A robot's track is tightened by moving its front wheel. This part carries the wheel's fixed axle along the side plate.

Datum: the axle's centre at working tension, on the plate's outer face.
- Travel: 21 mm back to change the belt, 3 mm forward to tighten.
- The 15 mm axle is pressed in. Its 21 mm head runs in a slot of the plate, along the travel, and takes the vertical load there.
- Two M6 threads in the plate lie 45.2 mm behind the axle, 15 mm above and below it.
- A fixed stop for a jack screw has its face 96.2 mm behind the axle.
- A spacer round the axle bears on the part 10 mm from the plate. The wheel starts at 11 mm and passes over the M6 screws.
- Load at the wheel, 48.5 mm from the plate: 400 N vertical, or 644 N rearward when both runs of the belt pull at the drive's peak.
- 600 a year, outdoors.

The wheel runs 1 mm away, so everything has to lie within a 10 mm plate. I start from a laser-cut 6061-T6 blank, 85 × 52 mm. The axle's seat and both slots are milled in one set-up, which keeps the axle true to the travel.

Each slot is 6.6 mm wide, with 24 mm between its end centres for the full travel. A 13 mm counterbore, 5 mm deep, hides the washer and low screw head. The belt's pull tips the slide on its rear edge, which lies as little as 19 mm behind the screws. Each screw then holds 644 × 48.5 / 19 / 2 = 822 N, easy for M6.

An M5 jack screw enters the rear edge through 12 mm of thread, and a 24 mm window gives its tip room as the slide runs back. The rear edge lies 67.2 mm behind the axle. Fully back, that leaves 8 mm before the stop, enough for the jack's head and lock nut. At work the jack stays against the stop, as it takes the belt's 644 N rearward: 644 / 14.2 mm² = 45 MPa, easy for M5.

CAD program (OpenSCAD, mm):

```openscad
// Tensioner slide.
//
// x points forward, and the axle lies at x = AXLE_X = 203.2; y is measured from the axle's height, and z outward from the plate's face.

$fn = 96;
eps = 0.01;

SIDES = [-1, 1];  // right, left
CLEAR_6 = 6.6;  // clearance hole
TRACK_PITCH = 12.7;
TRACK_TEETH = 84;
WHEEL_TEETH = 20;
AXLE_Z = 48;
AXLE_X = (TRACK_TEETH - WHEEL_TEETH) * TRACK_PITCH / 4;
B6002 = [15, 32, 9, 20.4];
SLIDE_X0 = 136;
SLIDE_X1 = 221;
SLIDE_H = 52;
SLIDE_T = 10;
SLIDE_R = 4;
SLIDE_SCREWS = [for (s = SIDES) [158, AXLE_Z + s * 15]];
SLIDE_SINK = [13, 5];
SLIDE_BACK = 21;  // the belt's guide rib, 6 high, passes over both wheels from pi x 6 = 18.9 back
SLIDE_AHEAD = 3;  // ahead to tension it
JACK_THREAD = 12;
JACK_WINDOW = [24, 7];

SLIDE_SLOTS = [for (p = SLIDE_SCREWS) [p[0] + (SLIDE_BACK - SLIDE_AHEAD) / 2, p[1] - AXLE_Z]];


// A centred rectangle, its corners rounded.
module rounded_rectangle(size, r) {
    offset(r = r)
        square([size[0] - 2 * r, size[1] - 2 * r], center = true);
}


// The screws' slots, d wide.
module slots(d) {
    for (p = SLIDE_SLOTS)
        translate(p)
            hull()
                for (s = SIDES)
                    translate([s * (SLIDE_BACK + SLIDE_AHEAD) / 2, 0])
                        circle(d = d);
}


// Room for the jack screw's tip.
module jack_window() {
    translate([SLIDE_X0 + JACK_THREAD + JACK_WINDOW[0] / 2, 0])
        rounded_rectangle(JACK_WINDOW, 3);
}


module slide() {
    difference() {
        linear_extrude(SLIDE_T)
            difference() {
                translate([(SLIDE_X0 + SLIDE_X1) / 2, 0])
                    rounded_rectangle([SLIDE_X1 - SLIDE_X0, SLIDE_H], SLIDE_R);
                slots(CLEAR_6);
                jack_window();
            }

        // sinks for the screws' heads
        translate([0, 0, SLIDE_T - SLIDE_SINK[1]])
            linear_extrude(SLIDE_SINK[1] + eps)
                slots(SLIDE_SINK[0]);

        // axle
        translate([AXLE_X, 0, -eps])
            cylinder(d = B6002[0], h = SLIDE_T + 2 * eps);

        // jack screw
        translate([SLIDE_X0 - eps, 0, SLIDE_T / 2])
            rotate([0, 90, 0])
                cylinder(d = 5, h = JACK_THREAD + 3 + eps);
    }
}

slide();
```
